This pinion drives the output wheel of a small servo and takes its torque from a wheel fixed on its lower end. Datum: its lower end, z up, mm.

It turns on a fixed hardened pin, Ø2.5, between a thrust face at z -0.05 and one at z 6.9, with 0.1 of end play. The driving wheel is 2 wide, from z 0.2 to 2.2, and must not rub on the gear below. It brings 1,450 N mm at stall and must not slip; its hole can be cut to suit.

The output wheel has 33 teeth, module 0.5, 25°, shifted by -0.2, on an axis 10.75 away, z 2.5 to 6.7. The ratio is 3.3. At stall the mesh carries 533 N. It runs in grease. 2,100 a year, seven to an arm.

A ratio of 3.3 against 33 teeth gives ten teeth of module 0.5. They are shifted out by 0.2, which offsets the wheel's -0.2 and leaves 0.71 mm of steel between tooth root and bore.

The driving wheel is the problem. A press fit on a plain seat would rely on friction alone, and tolerances could leave only microns of interference. So the teeth are hobbed from end to end and run on through the wheel as a spline. Along the wheel's 2 mm their tips are ground to Ø4.775. These tips centre and grip the wheel, and the flanks carry what friction doesn't.

The full teeth above end at Ø6.16 and form the shoulder that the wheel stops on. Below the wheel a round foot, Ø3.8 and 0.2 mm high, takes the thrust, so the wheel can't rub.

With 533 N on small teeth, the 420 stainless is hardened. The bore is reamed to 2.53 mm, and the length is 6.85 mm.

CAD program (CadQuery, mm):

```python
"""Third pinion."""

from math import acos, cos, pi, radians, sin, tan
import cadquery as cq

STAGES = [  # module, pinion, wheel, pressure angle, then (shift, thinning of every tooth) for the pinion and for the wheel: 266.8 to 1
    (0.3, 11, 54, 20, (0.4, 0.04), (-0.4, 0.04)),
    (0.3, 12, 52, 20, (0.6, 0.01), (-0.55, 0.08)),  # the larger shift leaves the first pinion a rim round the inner pin
    (0.4, 10, 38, 25, (0.2, 0.02), (-0.2, 0.02)),
    (0.5, 10, 33, 25, (0.2, 0.02), (-0.2, 0.02))]
PINIONS = [(m, teeth, pressure, *cut) for m, teeth, _, pressure, cut, _ in STAGES]
TIP_CLEAR = 0.02  # taken off the tips: the first mesh then bears 0.07 of error between its centres, and its fits add up to 0.05
INNER_PIN_D, OUTER_PIN_D, PIN_PLAY, PRESS = 2.5, 2, 0.03, 0.02  # gear pins, the play of the bores that run on them, and the interference of a press fit
GEARS = [(23.05, 1.2, 5.7, 3.2), (26.8, 1.4, 4.4, 3.8), (28.8, 2, 6.85, 4.75)]  # compound gears: foot, wheel's width, height, seat
HUBS = [(INNER_PIN_D, PRESS, 0.1), (OUTER_PIN_D, 0.025, 0.15), (INNER_PIN_D, 0.025, 0.15)]  # each pinion's pin, and its seat's interference and lead-in
SPLINED = {1: (3.5, 3), 2: (4.4, 3.8)}  # second and third gear, whose pinion's teeth run on through the wheel: the wheel's drilled hole, and the pinion's round foot
THRUST = 0.2  # each pinion stands this far out under its wheel; with all end play taken up, gears that don't mesh stay as far apart


def turned(points):
    """Revolves an outline of (radius, z) about z."""
    return cq.Workplane("XZ").polyline(points).close().revolve(360, (0, 0), (0, 1))


def flank(m, teeth, pressure, shift, thinner, depth=1):
    """(radius, half the tooth's angle) where the root's round ends, and at the foot, middle and tip of the involute."""
    pressure, pitch = radians(pressure), m * teeth / 2
    base, toe, tip = pitch * cos(pressure), pitch + m * (shift - depth), pitch + m * (shift + depth) - TIP_CLEAR
    half = (m * (pi / 2 + 2 * shift * tan(pressure)) - thinner) / (2 * pitch) + tan(pressure) - pressure
    foot = max(base, toe)
    return [(r, half - tan(a := acos(base / max(r, base))) + a) for r in (toe, foot, (foot + tip) / 2, tip)]


def toothed(m, teeth, pressure, shift, thinner, depth=1):
    """A spur gear's outline, with a tooth on x and fully rounded roots."""
    toe, foot, middle, tip = flank(m, teeth, pressure, shift, thinner, depth)
    root = (toe[0] - m / 4, pi / teeth)

    def at(point, side, tooth):
        angle = 2 * pi * tooth / teeth + side * point[1]
        return point[0] * cos(angle), point[0] * sin(angle)

    gear = cq.Workplane("XY").moveTo(*at(toe, -1, 0))
    for k in range(teeth):
        gear = (
            gear.lineTo(*at(foot, -1, k))
            .threePointArc(at(middle, -1, k), at(tip, -1, k))
            .lineTo(*at(tip, 1, k))
            .threePointArc(at(middle, 1, k), at(foot, 1, k))
            .lineTo(*at(toe, 1, k))
            .threePointArc(at(root, 1, k), at(toe, -1, k + 1))
        )
    return gear.close()


k = 2

(_, width, height, seat), (pin_d, tight, lead) = GEARS[k], HUBS[k]
shoulder = THRUST + width
foot, r = SPLINED[k][1] / 2, (seat + tight) / 2

pinion = (
    toothed(*PINIONS[k + 1])
    .moveTo(0, 0)
    .circle((pin_d + PIN_PLAY) / 2)
    .extrude(height)
    .cut(turned([(foot, 0), (foot, THRUST), (r - lead, THRUST), (r, THRUST + lead), (r, shoulder), (seat, shoulder), (seat, 0)]))
)

result = pinion
```
